At the back of a cat toy a turning drum holds the knotted end of the tail's rope. Its open rear needs a cover that a cat cannot pry off and a repairer can remove.

Datum in mm: the drum's rim plane and axis, positive into the drum.

- Drum: 26 outside, 23.4 bore.
- Inside it, 8.2 below the axis, stands a post 4.2 across, its face at +1.0, with a 1.6 pilot 8.6 deep. A rib 1 thick joins the post to the drum's wall.
- The knot reaches back to about +0.7, 7.5 above the axis, and must not be squeezed.
- The rope leaves through the drum's side, leaning back at 65° to the axis. Its knot pulls against the drum's wall, so the cover sees only bites and knocks on the floor.
- It turns with the drum at up to 370 rpm; nothing may stand out to catch fur or claws.
- Yearly need: 100,000.

Teeth and claws need an edge to work on, so the cover is a shallow dome that ends flush with the drum's 26 mm rim. It crowns 4 mm outward and is 1.3 mm thick, which also leaves room behind the knot.

A spigot 23.1 mm across and 1.8 mm long centres it in the bore with 0.15 mm of play a side. A notch 2 mm wide in the spigot straddles the drum's rib, so the hole can only meet the post.

One 2 x 6 tapping screw holds it. The screw's well has a 1.3 mm floor that rests on the post, so 4.7 mm of thread is left in the pilot. The head sinks below the dome and offers no edge.

The part is moulded in acetal, which is tough enough for bites. The mould parts at the rim; dome and well draw one way, the spigot the other.

The part in FreeCAD (millimetres):

```python
"""Hub cap. A shallow dome; z = 0 lies on the hub's rim, the spigot points to +z."""

import math

import FreeCAD as App
import Part
from FreeCAD import Vector

CLEAR_D = 2.3
WELL_D = 6.6
WELL_BORE = 4.2
RIB_T = 1
HUB_D = 26
HUB_WALL = 1.3
HUB_END_Z = -61.5
CAP_T, CAP_CROWN, CAP_SPIGOT, CAP_PLAY, CAP_SCREW_Y = 1.3, 4, 1.8, 0.15, -8.2
FAR = 100


def polyline(*points):
    """Straight lines through the points (radius, z)."""
    return Part.makePolygon([Vector(r, 0, z) for r, z in points])


def turned(wire):
    """A solid of revolution about z, from the outline of its section."""
    return Part.Face(wire).revolve(Vector(0, 0, 0), Vector(0, 0, 1), 360)


def crown_arc(crown_z, r, z):
    """An arc that leaves the axis level at crown_z and ends at (r, z)."""
    rise = z - crown_z
    radius = (r**2 + rise**2) / (2 * rise)
    half = math.atan2(r, radius - rise) / 2
    middle = Vector(radius * math.sin(half), 0, crown_z + radius * (1 - math.cos(half)))
    return Part.Arc(Vector(0, 0, crown_z), middle, Vector(r, 0, z)).toShape()


CAP_SEAT_Z = HUB_END_Z + CAP_SPIGOT - 0.8  # the cap's well meets the hub's screw boss here

rim, spigot, seat = HUB_D / 2, HUB_D / 2 - HUB_WALL - CAP_PLAY, CAP_SEAT_Z - HUB_END_Z

well = Part.makeCylinder(WELL_D / 2 - 0.3, CAP_CROWN, Vector(0, CAP_SCREW_Y, seat - CAP_CROWN))
well = well.common(turned(polyline((0, seat), (rim, seat), (rim, -0.3), (rim / 2, 1.3 - CAP_CROWN), (0, CAP_T / 2 - CAP_CROWN), (0, seat))))

outer = crown_arc(-CAP_CROWN, rim - 0.1, -0.8)
edge = polyline((rim - 0.1, -0.8), (rim, 0), (spigot, 0), (spigot, CAP_SPIGOT - 0.4), (spigot - 0.3, CAP_SPIGOT), (spigot - 1, CAP_SPIGOT), (spigot - 1.1, -0.5))
inner = crown_arc(CAP_T - CAP_CROWN, spigot - 1.1, -0.5)
axis = Part.makeLine(Vector(0, 0, CAP_T - CAP_CROWN), Vector(0, 0, -CAP_CROWN))
cap = turned(Part.Wire([outer] + edge.Edges + [inner, axis]))

notch = Part.makeBox(2 * RIB_T, CAP_SCREW_Y + rim, CAP_SPIGOT - seat, Vector(-RIB_T, -rim, seat))
cap = cap.cut(notch)  # notch that clocks it on the hub's rib
cap = cap.fuse(well).removeSplitter()
cap = cap.cut(Part.makeCylinder(CLEAR_D / 2, FAR, Vector(0, CAP_SCREW_Y, seat - FAR / 2)))
cap = cap.cut(Part.makeCylinder(WELL_BORE / 2, CAP_CROWN, Vector(0, CAP_SCREW_Y, seat - CAP_T - CAP_CROWN)))

result = cap.removeSplitter()
Part.show(result)
```
